Open gearbox body for a small worm gear motor; it carries motor, gears and output shaft. 200,000 a year.

Datum: x from the centreline, y from the motor wall, z from the lowest face.
- Motor: axis at x 0, z 15.5; front face at y -0.2. Its 13 mm ball bearing stands out 1.7 mm and must be centred and clamped. Two M3 screws at x ±9.5. A 9.5 mm worm passes through.
- Output bearing, 16 x 5 mm: at (0, 38), z 3 to 8, sliding fit.
- Gear pins: 2.5 mm at (-9.67, 12.19), 3 mm at (-5.10, 22.31), and a spare 3 mm place at (6.40, 22.40). Pin ends at z 9, gear stacks from z 12.5. Pins must lift out.
- Cover: closes a 40 x 58 mm outline at z 31, with four collars 4.02 mm across and 2.8 mm long around M2 screws, 3 mm in from the edges.
- Worm thrust: 46 N, and 250 N in a short stall, both ways.
- Holds grease, keeps out dust.

The bearing and pin seats must agree with each other in one body, so I die cast it in zinc and bore, ream and tap afterwards. Outer and inner faces lean the same way by 1 degree, which keeps the walls at 1.6 mm; the floor is 2 mm. The motor's flat seat, 32 x 23.7 mm, is drawn finished and upright, and would drag in the die: it is cast leaning by 1 degree too, with 0.3 to 0.7 mm to spare, and milled flat in the same clamping as the register.

The motor wall is thickened inside to 2.9 mm over the bearing and screws. A 13 mm register, 1.66 mm deep, takes the bearing that stands out 1.7 mm, so the screws nip its ring by 0.04 mm. About 1.2 mm of metal remains behind it: 250/(π x 13 x 1.2) = 5 MPa of shear in a stall. The nip needs a full 5 mm ring: the normal width tolerance allows 0.12 mm less, which would leave 0.12 - 0.04 = 0.08 mm of play and no clamping. So the bearing must be ordered with its outer ring 4.98 to 5.00 mm wide, and neither seat may be deeper than drawn: with the register 1.64 to 1.66 mm deep and the motor cap's seat 3.28 to 3.30 mm, the nip is 4.98 - 4.96 = 0.02 mm at least and 5.00 - 4.92 = 0.08 mm at most.

The output bearing slides into a 16.01 mm pocket in a boss under the floor, relieved below the inner ring. Three 7 mm bosses rise to z 12.5 with blind seats 0.02 mm over the pins. Corner posts hold the M2 threads, below 4.1 mm seats for the collars.

The part in CadQuery (millimetres):

```python
"""Housing."""

from math import asin, cos, pi, radians, sin, sqrt, tan
import cadquery as cq

PITCH = {2: 0.4, 2.5: 0.45, 3: 0.5, 4: 0.7}  # ISO metric coarse threads
CLEAR = {2: 2.2, 2.5: 2.7, 3: 3.4}  # ISO 273 clearance holes: fine, fine, medium
LEAST_DRAFT, DRAFT, BOSS_DRAFT = 0.6, 1, 3
SEAT_PLAY = 0.2
REAM_STOCK = 0.2
REAM_ROOM = 0.55
WORM_M = 0.7
WORM_PD = 8.1
WHEEL_TEETH = 16
WHEEL_W = 5
SPUR_M, PINION_TEETH, IDLER_TEETH, OUT_TEETH = 0.6, 20, 17, 38
WHEEL_PIN = (2.5, 18)
GEAR_PIN = (3, 24)
PIN_Z = 9
WASHER = (3.2, 7, 0.5)  # ISO 7089
LEAD_ANGLE = asin(WORM_M / WORM_PD)  # 5 degrees: the worm holds a load at rest, but is no safety brake
LEAD = pi * WORM_M / cos(LEAD_ANGLE)
WHEEL_PD = WHEEL_TEETH * LEAD / pi
BOX_W, BOX_L, BOX_H, BOX_R, BOX_Z = 40, 58, 25, 3, 6
WALL, FLOOR, POST_R, SEAT_D = 1.6, 2, 2.7, 7
PAD_W, PAD_H, PAD_T = 32, 23.7, 0.2  # flat seat of the motor
EDGE_R = 0.5
SCREW_M = 2
SCREW_INSET = 3
SCREW_THREAD = 9.5
COLLAR_H = 2.8
COLLAR_SEAT = 4.1
OUT_Y = 38
OUT_BEARING, MOTOR_BEARING = (8, 16, 5), (4, 13, 5)  # ISO 15 sizes 688 and 624, shielded
OUT_SEAT_D = 16.01
NIP = 0.04  # the housing nips the motor's bearing against the cap
RELIEF_D = 13  # clears the inner ring
PIN_PLAY = 0.02  # the pins are trapped in blind seats and lift out
MOTOR_D = 31
FRONT_RIM = 4.3
WORM_HOLE = 10.5
LIP = 1
FIX_M = 3
FIX_HEAD = (5.7, 1.65)
FIX_R = 9.5


def polar(r, angle, centre=(0, 0)):
    return centre[0] + r * cos(radians(angle)), centre[1] + r * sin(radians(angle))


OUT_AT, SPARE_AT, IDLER_HEADING = (0, OUT_Y), (6.4, 22.4), 252  # the spare pin seat serves slower ratios
WORM_CD = (WORM_PD + WHEEL_PD) / 2
FIRST_CD, LAST_CD = SPUR_M * (PINION_TEETH + IDLER_TEETH) / 2, SPUR_M * (IDLER_TEETH + OUT_TEETH) / 2
IDLER_AT = polar(LAST_CD, IDLER_HEADING, OUT_AT)
WHEEL_AT = (-WORM_CD, IDLER_AT[1] - sqrt(FIRST_CD**2 - (WORM_CD + IDLER_AT[0]) ** 2))
PINS = {WHEEL_AT: WHEEL_PIN, IDLER_AT: GEAR_PIN, SPARE_AT: GEAR_PIN}
CORNERS = [(-1, -1), (1, -1), (1, 1), (-1, 1)]
SCREWS = [(i * (BOX_W / 2 - SCREW_INSET), BOX_L / 2 + j * (BOX_L / 2 - SCREW_INSET)) for i, j in CORNERS]
AXIS_Z, SEAM_Z, FLOOR_Z = MOTOR_D / 2, BOX_Z + BOX_H, BOX_Z + FLOOR
WHEEL_Z = AXIS_Z - WHEEL_W / 2
SEAT_Z = WHEEL_Z - WASHER[2]
FLOOR_SEAT = SEAT_Z - PIN_Z
BEARING_Z = FLOOR_Z - OUT_BEARING[2]
FIX_Y = 2.7  # the seat of the motor screws' heads
BEARING_S = FRONT_RIM - LIP - MOTOR_BEARING[2]  # it stands out of the cap, centres the motor and takes the worm's thrust both ways
REGISTER_L = -BEARING_S - NIP


def drilled(d, depth, pilot, pilot_depth):
    """The room of a tapped or reamed blind hole, down from z = 0."""
    return (
        cq.Workplane("XZ")
        .polyline(
            [
                (0, 0),
                (d / 2, 0),
                (d / 2, -depth),
                (pilot / 2, -depth),
                (pilot / 2, -pilot_depth),
                (0, -pilot_depth - pilot / 2 * tan(radians(20))),
            ]
        )
        .close()
        .revolve(360, (0, 0), (0, 1))
    )


def tapped(m, depth):
    return drilled(m, depth, m - PITCH[m], depth + 3 * PITCH[m])


def drafted_boss(at, z, r, height, draft):
    """A round boss that narrows away from z; a negative height points down."""
    tip_r = r - abs(height) * tan(radians(draft))
    return cq.Solid.makeCone(r, tip_r, abs(height), cq.Vector(*at, z), cq.Vector(0, 0, height))


def box_outline(inset):
    return cq.Sketch().rect(BOX_W - 2 * inset, BOX_L - 2 * inset).vertices().fillet(BOX_R - inset).reset()


def room_outline(inset):
    """Leaves a post in each corner."""
    post = 2 * (SCREW_INSET + POST_R + inset)
    return (
        cq.Sketch()
        .rect(BOX_W - 2 * (WALL + inset), BOX_L - 2 * (WALL + inset))
        .rarray(BOX_W, BOX_L, 2, 2)
        .rect(post, post, mode="s")
        .reset()
        .vertices("not (>X or <X or >Y or <Y)")
        .fillet(POST_R + inset)
        .reset()
        .vertices(">X or <X or >Y or <Y")
        .fillet(1 - inset)
        .reset()
    )


def drafted_down(outline, depth):
    """Lofts an outline down from the seam, narrowing by the draft."""
    return (
        cq.Workplane("XY", origin=(0, BOX_L / 2, SEAM_Z))
        .placeSketch(outline(0), outline(depth * tan(radians(DRAFT))).moved(cq.Location((0, 0, -depth))))
        .loft()
    )


def housing_casting():
    """The tub before its holes; z = 0 is the underside of the bearing boss."""
    tub = drafted_down(box_outline, BOX_H).faces("<Z").edges().fillet(2 * EDGE_R)
    tub = tub.union(
        cq.Workplane("XY", origin=(0, -PAD_T, SEAM_Z - PAD_H)).box(PAD_W, WALL, PAD_H, centered=(True, False, False))
    )
    # lower bearing boss
    tub = tub.union(cq.Workplane(obj=drafted_boss(OUT_AT, BOX_Z, OUT_BEARING[1] / 2 + FLOOR, -BOX_Z, BOSS_DRAFT)))
    tub = tub.edges("%CIRCLE").filter(lambda e: e.radius() > 2 * BOX_R).fillet(EDGE_R)
    tub = tub.cut(drafted_down(room_outline, BOX_H - FLOOR))
    for at in PINS:  # pin seats
        tub = tub.union(cq.Workplane(obj=drafted_boss(at, FLOOR_Z, SEAT_D / 2, SEAT_Z - FLOOR_Z, BOSS_DRAFT)))
    # almost upright pad behind the motor's bearing and screws
    pad_y = FIX_Y + (AXIS_Z - FLOOR_Z) * tan(radians(LEAST_DRAFT))
    tub = tub.union(
        cq.Workplane("XY", origin=(0, pad_y - WALL / 2, FLOOR_Z))
        .rect(2 * FIX_R + FIX_HEAD[0], WALL)
        .extrude(AXIS_Z + MOTOR_BEARING[1] / 2 + WALL - FLOOR_Z, taper=LEAST_DRAFT)
    )
    return tub.edges().filter(lambda e: abs(e.Center().z - FLOOR_Z) < 0.01).fillet(EDGE_R)


housing = housing_casting()
housing = housing.cut(
    cq.Workplane("XY", origin=(*OUT_AT, FLOOR_Z)).circle(OUT_SEAT_D / 2).extrude(-OUT_BEARING[2])
)
housing = housing.cut(
    cq.Workplane(obj=drafted_boss(OUT_AT, BEARING_Z, RELIEF_D / 2, FLOOR - BEARING_Z, BOSS_DRAFT))
)
for at, (d, _) in PINS.items():
    pin_seat = drilled(d + PIN_PLAY, FLOOR_SEAT, d - REAM_STOCK, FLOOR_SEAT + REAM_ROOM)
    housing = housing.cut(pin_seat.translate((*at, SEAT_Z)))
for at in SCREWS:
    housing = housing.cut(tapped(SCREW_M, SCREW_THREAD).translate((*at, SEAM_Z)))
    housing = housing.cut(
        cq.Workplane("XY", origin=(*at, SEAM_Z)).circle(COLLAR_SEAT / 2).extrude(-COLLAR_H - SEAT_PLAY)
    )
motor_face = cq.Workplane("XZ", origin=(0, -PAD_T, AXIS_Z))
housing = housing.cut(motor_face.circle(WORM_HOLE / 2).extrude(-FIX_Y - LIP))
for x in (-FIX_R, FIX_R):
    housing = housing.cut(
        cq.Workplane("XZ", origin=(x, -PAD_T, AXIS_Z)).circle(CLEAR[FIX_M] / 2).extrude(-FIX_Y - LIP)
    )
# H7 register of the motor's bearing
housing = housing.cut(
    cq.Workplane("XZ", origin=(0, -PAD_T, AXIS_Z)).circle(MOTOR_BEARING[1] / 2).extrude(-REGISTER_L)
)

result = housing
```
